Air hood round the rear half of a fan-cooled motor, 3,000 a year. Depths run from the motor's flange face, heights and widths from the shaft.
- Motor body: flats at 70 mm left, right and below, back to 211, and above, back to 251. M4 threads at depth 207 in the left, right and lower flats.
- Air flows forward past both sides and underneath.
- Two cable sockets stand on the top flat, from 40 left to 36 right, and back to 244. The hood slides on from behind past them.
- Fan: a 140 mm ring, with M4 screws and 12 mm washers at the corners of a 114 square, in front of depth 339. It sits on a plate welded inside the hood.
- Keep the first 140 mm clear for mounting screws.
- Room: 175 wide, 90 below.
- It takes knocks in transport and needs an M4 earth connection.

Knocks call for steel, and 3,000 a year does not justify a press tool of its own. The hood is 2 mm DC01, punched on a turret and folded.

It runs from 142.5 to 339. The section is 155 x 150 mm with 23 mm bevels, which still clear the washers at the fan's corners. It sits 2.5 mm low: 0.5 mm above the body, 5.5 mm beside and below it for air.

A closed section would trap the folding punch, so the bottom has a 60.2 mm gap for a strip to be welded in.

The top slot is 82 mm wide and ends at 245.5, which gives at least 1 mm beside the sockets and 1.5 mm behind. Its mouth flares to guide the hood on.

At each side screw a dimple 5.5 mm deep reaches the body. It sets the air gap and sinks the screw head and washer, 4.1 mm high together. A hole in one upper bevel takes the earth screw.

CAD program (CadQuery, mm):

```python
"""Shroud. z = 0 is its front edge, at depth 142.5; z points rearward, and y up from the shaft."""

import math
import cadquery as cq

AXIS_HEIGHT = 77.5
CLEAR = {3: 3.4, 4: 4.5, 5: 5.5}
FRAME = 140
SIDE_SCREW_AT = 207
SHROUD_AT, SHROUD_END_AT, SHROUD_HALF, SHROUD_TOP, SHROUD_BEVEL, SHEET_T = 142.5, 339, 77.5, 72.5, 23, 2
SHROUD_L = SHROUD_END_AT - SHROUD_AT
BEND_R = 1.5  # the creases are rounded
FLOOR_W, SEAM_GAP = 60, 0.1  # the floor strip leaves the brake's punch a way out
SLOT_HALF, SLOT_END_AT, SLOT_LEAD = 41, 245.5, 5
DIMPLE_D, DIMPLE_H = 32, SHROUD_HALF - SHEET_T - FRAME / 2
DIMPLE_FLOOR_D = DIMPLE_D - 2 * DIMPLE_H
STUD_AT = 262.5
STUD_R = (SHROUD_HALF - SHROUD_BEVEL + SHROUD_TOP) / math.sqrt(2)
FAN_Y = (SHROUD_TOP - AXIS_HEIGHT) / 2


def polar(radius, angle):
    return radius * math.cos(math.radians(angle)), radius * math.sin(math.radians(angle))


def both_sides(near):
    return [*near, *[(-x, y) for x, y in reversed(near)]]


def shroud_body(inset):
    """The eight-sided prism about the fan's axis, inset from the outside."""
    wide, high, bevel = SHROUD_HALF - inset, SHROUD_TOP - FAN_Y - inset, SHROUD_BEVEL - inset * (2 - math.sqrt(2))
    return (
        cq.Workplane("XY", origin=(0, FAN_Y, 0))
        .rect(2 * wide, 2 * high)
        .extrude(SHROUD_L)
        .edges("|Z")
        .chamfer(bevel)
        .edges("|Z")
        .fillet(BEND_R + SHEET_T - inset)
    )


def dimple_cone(way, outer_x):
    """A dimple's cone on one side, its wide end at outer_x from the middle."""
    return cq.Workplane(
        obj=cq.Solid.makeCone(
            DIMPLE_FLOOR_D / 2,
            DIMPLE_D / 2,
            DIMPLE_H,
            pnt=cq.Vector(way * (outer_x - DIMPLE_H), 0, SIDE_SCREW_AT - SHROUD_AT),
            dir=cq.Vector(way, 0, 0),
        )
    )


slot_end = SLOT_END_AT - SHROUD_AT
shroud = shroud_body(0).cut(shroud_body(SHEET_T))
shroud = shroud.cut(
    cq.Workplane("XY", origin=(0, -AXIS_HEIGHT, 0)).box(
        FLOOR_W + 2 * SEAM_GAP, 3 * SHEET_T, SHROUD_L, centered=(True, True, False)
    )
)

# The slot that passes the sockets
side = [(SLOT_HALF + SLOT_LEAD, 0), (SLOT_HALF, SLOT_LEAD), (SLOT_HALF, slot_end)]
shroud = shroud.cut(
    cq.Workplane("XZ", origin=(0, SHROUD_TOP, 0)).polyline(both_sides(side)).close().extrude(SHEET_T)
)

# The dimples pressed in from the sides, which set the air gap
for way in (1, -1):
    shroud = shroud.union(dimple_cone(way, SHROUD_HALF - SHEET_T)).cut(dimple_cone(way, SHROUD_HALF))
shroud = shroud.cut(
    cq.Workplane("YZ", origin=(0, 0, SIDE_SCREW_AT - SHROUD_AT))
    .circle(CLEAR[4] / 2)
    .extrude(SHROUD_HALF, both=True)
)

# The stud's hole in the bevel
stud_plane = cq.Plane(origin=(*polar(STUD_R, 45), STUD_AT - SHROUD_AT), xDir=(0, 0, 1), normal=(1, 1, 0))
shroud = shroud.cut(cq.Workplane(stud_plane).circle(CLEAR[4] / 2).extrude(-SHEET_T))

result = shroud
```
